- Job: upper half of a split clamp that holds a spraying drone's arm tube between two frame plates.
- Datum: the tube's axis at the middle of the clamp; y across the tube, z up.
- Tube: 40 mm outside, 1 mm wall. At some clamps it has a 4.1 mm hole on top, at y = 0, for locking it against turning and sliding.
- Lower half: M4 threads at y = ±23.2, open upwards.
- Upper plate: 1.52 mm thick, underside at z = 25, with 4.5 mm holes at y = ±13 and ±23.2 and, where the tube is locked, an 8 mm hole at y = 0.
- Load: the tube pushes up with 1.7 kN at peak thrust.
- All screws must be reachable from above.
- Dry, inside a closed body.
- 16,000 a year.

The cap has to press on the tube, carry the plate and lock the tube, all within 25 mm of height. At 16,000 a year a die casting in A380 does this in one piece, and the same casting can be drilled differently for the lower half.

The seat is about 10 mm wide, so 1.7 kN presses on the tube with 1,700 / (40 x 10) = 4.25 MPa. The cap stops 0.3 mm short of the tube's middle; with the same on the lower half, a 0.6 mm gap lets the screws pinch. Lugs 17 mm deep take those screws through 4.5 mm holes at ±23.2 mm.

Three posts rise to the plate. The outer two are tapped M4 for the plate's screws. The middle one is tapped through to the seat, so a short M4 screw's tip can enter the tube's hole. A narrow web joins the posts. Nothing here needs a coating, so the casting is only tumbled.

CAD program (build123d, mm):

```python
"""Root cap, drawn upside down: the origin lies on the tube's axis, and the posts point to -z, where the upper plate lies."""

import functools
from build123d import *

ARM_D = 40
CLEAR = {3: 3.4, 4: 4.5, 5: 5.5}  # clearance holes for M3, M4, M5
PLATE_GAP = 50
ROOT_BOLT = 23.2
ROOT_POST = 13
ROOT_LUG = 17
ROOT_W = 11
ROOT_GAP = 0.6
UP = (Align.CENTER, Align.CENTER, Align.MIN)
DOWN = (Align.CENTER, Align.CENTER, Align.MAX)


def outline(plane, *points):
    """A closed sketch through the points: half a section to revolve, or a shape to extrude."""
    with BuildSketch(plane) as sketch:
        Polygon(*points, align=None)
    return sketch.sketch


@functools.cache
def saddle_casting():  # half of the tube's clamp: lugs for the pinch screws, posts for a plate
    bore, depth, parting = ARM_D / 2, (PLATE_GAP - ROOT_GAP) / 2, Plane.XY.offset(-ROOT_GAP / 2)
    with BuildPart() as saddle:
        revolve(outline(Plane.XY, (-ROOT_W / 2, bore - 1), (ROOT_W / 2, bore - 1), (ROOT_W / 2 - 1.2, bore + 2), (1.2 - ROOT_W / 2, bore + 2)), Axis.X)
        split(bisect_by=parting, keep=Keep.BOTTOM)
        with BuildSketch(parting):
            SlotCenterToCenter(2 * ROOT_BOLT, 8.6, rotation=90)
        extrude(amount=-ROOT_LUG, taper=1.5)
        with BuildSketch(parting):
            Rectangle(4.6, 2 * ROOT_BOLT - 7)
        extrude(amount=-depth, taper=1.5)
        with Locations(*[(0, y, -PLATE_GAP / 2) for y in (-ROOT_POST, 0, ROOT_POST)]):
            Cone(4.2, 4.8, depth, align=UP)
        Cylinder(bore, 2 * ROOT_W, rotation=(0, 90, 0), mode=Mode.SUBTRACT)
        add(saddle_pins(), mode=Mode.SUBTRACT)
        with Locations((0, -ROOT_POST, -PLATE_GAP / 2), (0, ROOT_POST, -PLATE_GAP / 2)):
            Cone(1.55, 1.25, 5.5, align=UP, mode=Mode.SUBTRACT)
    return saddle.part


def saddle_pins():
    """Cored holes for the pinch screws and in the middle post."""
    with BuildPart() as pins:
        with GridLocations(0, 2 * ROOT_BOLT, 1, 2):
            Cone(1.1, 1.6, ROOT_GAP / 2 + ROOT_LUG, align=DOWN)
        Cone(1.3, 2.1, PLATE_GAP / 2, align=DOWN)
    return pins.part


d = CLEAR[4]
depth = PLATE_GAP / 2
keyed = True

with BuildPart() as saddle:
    add(saddle_casting())
    with GridLocations(0, 2 * ROOT_BOLT, 1, 2):
        Hole(1.65)
        Hole(d / 2, depth)
    with GridLocations(0, 2 * ROOT_POST, 1, 2):
        Hole(2)  # M4
    if keyed:
        Hole(2)  # M4

result = saddle.part
```
